A short belt conveyor needs a surface for its belt to slide on while carrying up to 500 N: a tote with a base of 400 x 600 mm, or a parcel as small as 200 x 200 mm. The belt is 2 mm thick and runs both ways at 1 m/s.

Origin at the conveyor's centre, x along the belt. The rollers are 80 mm across, with axes at x = ±237, and the sliding face must be level with their tops. The roller at -x can be shifted 7.5 mm either way, to tension the belt. Three cross members lie 2 mm below that face, at x = 0 and ±180. Their flanges are 22 wide, and beyond y = ±315 they are cut 2 mm lower. Their M3 threads lie at y = 0, 7 mm from the member's middle toward -x, and at y = ±270, 7 mm from it toward +x. The belt has ribs on its inner face, 6 wide and 2.5 deep, centred at y = ±320. They must run free.

The air is dry and dusty. One per conveyor, 100 a year.

Between two flanges the bed spans 158 mm. Under the tote, a 2 mm aluminium sheet sags about 0.4 mm, if each span is taken as simply supported. Under the small parcel, a strip 200 mm wide would sag about 2 mm, at 59 MPa, and the sheet beside it helps. The belt follows that, so no ribs or bends are needed: a flat laser-cut sheet of 5052, 424 x 630 mm.

Its side edges end at y = ±315, 2 mm short of the belt's ribs. The ends stop at x = ±212, which keeps them about 5 mm from the rollers, and still 1.8 mm from the one at -x when it is shifted fully inward.

The belt rubs on the whole face. I anodise it, since bare aluminium would wear and blacken the belt. Left square, the upper edges of both ends would scrape the belt as it runs onto them. So the sheet's upper edge is rounded to a radius of 0.5 mm all round, before it is anodised. The nine M3 screws are countersunk, with their heads 0.1 mm below the face. The corners have a 5 mm radius, so that they don't catch the belt when it is slid on.

The part in build123d (millimetres):

```python
"""Slider bed; z = 0 is its underside, 38 above the rollers' axes."""

from collections import namedtuple
from build123d import *

EDGE = 0.5  # chamfer at the mouth of eased holes
CROSS_X = (-180, 0, 180)
BED_T, BED_END, BED_HALF, BED_SCREW_X, BED_SCREW_Y = 2, 212, 315, 7, (-270, 0, 270)
BED_ROUND = 0.5  # radius of the upper edge, so that it doesn't scrape the belt
DOWN = (Align.CENTER, Align.CENTER, Align.MAX)
CUT = Mode.SUBTRACT
Z = Vector(0, 0, 1)
PITCH = {3: 0.5, 4: 0.7, 5: 0.8, 6: 1, 8: 1.25, 10: 1.5}
CORE = {3: 2.5, 4: 3.3, 5: 4.2, 6: 5, 8: 6.8, 10: 8.5}
CLEAR = {3: 3.4, 4: 4.5, 5: 5.5, 6: 6.6, 8: 9, 10: 11}
SINK = {3: 6.5, 4: 8.6, 5: 10.2, 8: 18}  # DIN 965 heads with their rims; M8: ISO 10642
Holes = namedtuple("Holes", "places d depth kind", defaults=["plain"])  # kind: plain, sunk, reamed, tapped, blind (tapped), eased (tapped, with a wide mouth), socket (blind), seat (blind, reamed)


def aim(at, z, x=None):
    """A place whose z points along z."""
    return Location(Plane(at, x_dir=x, z_dir=z))


def pilot_depth(holes):
    """A blind thread is drilled three pitches deeper than it is tapped."""
    return holes.depth + 3 * PITCH[holes.d]


def drill(*patterns):
    for holes in patterns:
        with Locations(*holes.places):
            Cylinder((CLEAR[holes.d] if holes.kind == "sunk" else holes.d) / 2, holes.depth, align=DOWN, mode=CUT)
            if holes.kind == "sunk":
                Cone(CLEAR[holes.d] / 2, SINK[holes.d] / 2, (SINK[holes.d] - CLEAR[holes.d]) / 2, align=DOWN, mode=CUT)
            if holes.kind == "eased":
                Cone(holes.d / 2, holes.d / 2 + EDGE, EDGE, align=DOWN, mode=CUT)
            if holes.kind == "blind":
                Cylinder(CORE[holes.d] / 2, pilot_depth(holes), align=DOWN, mode=CUT)
                with Locations((0, 0, -pilot_depth(holes))):
                    Cone(0, CORE[holes.d] / 2, 0.3 * CORE[holes.d], align=DOWN, mode=CUT)
            if holes.kind in ("socket", "seat"):
                with Locations((0, 0, -holes.depth)):
                    Cone(0, holes.d / 2, 0.3 * holes.d, align=DOWN, mode=CUT)


def along_z(sketch, z0, z1, mode=Mode.ADD):
    extrude(Plane.XY.offset(z0) * sketch, amount=z1 - z0, dir=Z, mode=mode)


def rounded(w, h, r, at=((0, 0),)):
    with BuildSketch() as shape:
        with Locations(*at):
            RectangleRounded(w, h, r)
    return shape.sketch


BED_SCREWS = [(BED_SCREW_X * (-1) ** k, y) for k, y in enumerate(BED_SCREW_Y)]
BED_HOLES = Holes([aim((x + dx, y, BED_T), Z) for x in CROSS_X for dx, y in BED_SCREWS], 3, BED_T, "sunk")

with BuildPart() as bed:
    along_z(rounded(2 * BED_END, 2 * BED_HALF, 5), 0, BED_T)
    fillet(bed.edges().group_by(Axis.Z)[-1], BED_ROUND)  # before anodising
    drill(BED_HOLES)

result = bed.part
```
